Design the rotating top of a drone motor, which joins magnets, shaft and propeller. Heights are from the top edge of the steel magnet ring, 100 mm outside and 97 mm inside, which is glued to the cover. The magnets' plastic comb reaches up to −4 mm. The shaft has a 15.03 mm seat from 0 to +13 mm, then an 18 mm head, 1.8 mm high. The propeller sits at +15 mm on four M4 screws on a 26 mm circle. A fixed column, 30 mm across, ends at −1 mm with a bearing in its top, which rain must not reach. The copper windings under the cover reach up to −5.5 mm and need cooling air. At peak, thrust lifts the cover with 150 N, torque is 6.5 N m, and fast flight rocks it by about 13 N m once a turn, up to 3,400 rpm. 240 are needed each year.

Everything here must run true to one axis. I turn the cover from 6061-T6, with the magnet ring's spigot and the shaft's seat cut in one chucking.

The spigot is 96.96 mm across and reaches down 4 mm to the magnets' comb. The shaft is pressed into a 15 mm seat, 13 mm long. Thrust lifts the cover against the shaft's head, so the press fit needn't hold it. A 36 mm boss carries the four M4 threads, 9 mm deep, which take the propeller's torque.

Between boss and rim the cover is milled out, which leaves a 1.4 mm top and six vanes, 1.8 mm thick. As they spin, they throw air out through twelve openings, 12 × 3 mm, just above the magnet ring. That draws fresh air up through the windings.

The boss runs on down as a lip with a 31 mm bore. It overlaps the column by 3 mm and sheds water away from the bearing.

The model, in build123d:

```python
"""Motor cover. Its vanes throw the air out at the seam, and its lip keeps water off the upper bearing. The magnet ring's top edge is at z = 49."""

from math import cos, radians, sin
from build123d import *

def sind(angle):
    return sin(radians(angle))


def cosd(angle):
    return cos(radians(angle))


def polar(r, angle):
    return r * cosd(angle), r * sind(angle)


def turned_by(x, y, angle):
    return x * cosd(angle) - y * sind(angle), x * sind(angle) + y * cosd(angle)


CORE = {3: 2.5, 4: 3.3, 5: 4.2, 8: 6.8}  # tap drills by thread
PITCH = {3: 0.5, 4: 0.7, 5: 0.8, 6: 1, 8: 1.25}
SMALL_R = 3.5
MOTOR_D = 100
MOTOR_H = 64
YOKE_Z = 11
YOKE_H = 38
YOKE_BORE = 97
COVER_Z = YOKE_Z + YOKE_H
COVER_SPIGOT, COVER_TOP, COVER_BOSS_D, COVER_ROOM_D, COVER_LIP_BORE = 4, 1.4, 36, 95, 31
VANES, VANE_T, OUTLETS, OUTLET_W, OUTLET_H = 6, 1.8, 12, 12, 3
RING_GROOVE = (1.5, 0.5)
COVER_GROOVE_Z = 56
SHAFT_SEAT_D = 15
SHAFT_HEAD_D = 18
SHAFT_HEAD_H = 2
HUB_SCREWS, HUB_TAP = [polar(13, a) for a in range(45, 360, 90)], 9  # four M4 on a 26 circle
LOW = (Align.CENTER, Align.CENTER, Align.MIN)
Z = Vector(0, 0, 1)


def revolved(*points):
    """A turned body about z, from (diameter, z) points."""
    with BuildPart() as body:
        with BuildSketch(Plane.XZ):
            Polygon(*[(d / 2, z) for d, z in points], align=None)
        revolve(axis=Axis.Z)
    return body.part


def hole(at, along, d, depth, lead=0):
    """Sinks a hole into the piece that is being built, with a lead-in at its mouth."""
    with Locations(Plane(at, z_dir=along)):
        Cylinder(d / 2, depth, align=LOW, mode=Mode.SUBTRACT)
        if lead:
            Cone(d / 2 + lead, d / 2, lead, align=LOW, mode=Mode.SUBTRACT)


def blind_thread(at, along, d, depth):
    hole(at, along, d, depth)
    hole(at, along, CORE[d], depth + 3 * PITCH[d])


def sectors(inner, outer, count, web, r, start=0.0):
    """The rooms between the spokes of a wheel."""
    with BuildSketch() as rooms:
        Circle(outer / 2)
        Circle(inner / 2, mode=Mode.SUBTRACT)
        with PolarLocations(outer / 4, count, start):
            Rectangle(outer / 2 + 2, web, mode=Mode.SUBTRACT)
        fillet(rooms.vertices().filter_by(lambda v: any(abs(abs(turned_by(v.X, v.Y, -start - k * 360 / count)[1]) - web / 2) < 0.01 for k in range(count))), r)
    return rooms.sketch


def ring_groove(z):
    width, depth = RING_GROOVE
    return make_ring(MOTOR_D - 2 * depth, MOTOR_D + 1, width, z)


COVER_LOW, COVER_SPIGOT_D = COVER_Z - COVER_SPIGOT, YOKE_BORE - 0.04
COVER_OUTSIDE = [(COVER_SPIGOT_D - 2 * 0.3, COVER_LOW), (COVER_SPIGOT_D, COVER_LOW + 0.3), (COVER_SPIGOT_D, COVER_Z), (MOTOR_D, COVER_Z), (MOTOR_D, MOTOR_H - 1), (MOTOR_D - 2, MOTOR_H)]
COVER_INSIDE = [(SHAFT_HEAD_D + 0.4, MOTOR_H), (SHAFT_HEAD_D + 0.4, MOTOR_H - SHAFT_HEAD_H), (SHAFT_SEAT_D, MOTOR_H - SHAFT_HEAD_H), (SHAFT_SEAT_D, COVER_Z),
                (COVER_LIP_BORE, COVER_Z), (COVER_LIP_BORE, COVER_LOW)]
OUTLET_ANGLES = [(k + 0.5) * 360 / OUTLETS for k in range(OUTLETS)]


def cover_rooms():
    return sectors(COVER_BOSS_D, COVER_ROOM_D, VANES, VANE_T, SMALL_R)


def make_ring(bore, outside, height, z=0.0):
    """A plain ring about z; here it cuts the groove in the rim."""
    return revolved((bore, z), (outside, z), (outside, z + height), (bore, z + height))


with BuildPart() as cover:
    add(revolved(*COVER_OUTSIDE, *COVER_INSIDE))
    add(ring_groove(COVER_GROOVE_Z), mode=Mode.SUBTRACT)
    extrude(cover_rooms().moved(Pos(0, 0, COVER_LOW)), amount=MOTOR_H - COVER_TOP - COVER_LOW, mode=Mode.SUBTRACT)
    with BuildSketch(Plane.XY.offset(COVER_LOW)):
        with PolarLocations(MOTOR_D / 2, OUTLETS, OUTLET_ANGLES[0]):
            Rectangle(12, OUTLET_W)
    extrude(amount=COVER_SPIGOT + OUTLET_H, mode=Mode.SUBTRACT)
    for x, y in HUB_SCREWS:
        blind_thread((x, y, MOTOR_H), -Z, 4, HUB_TAP)

result = cover.part
```
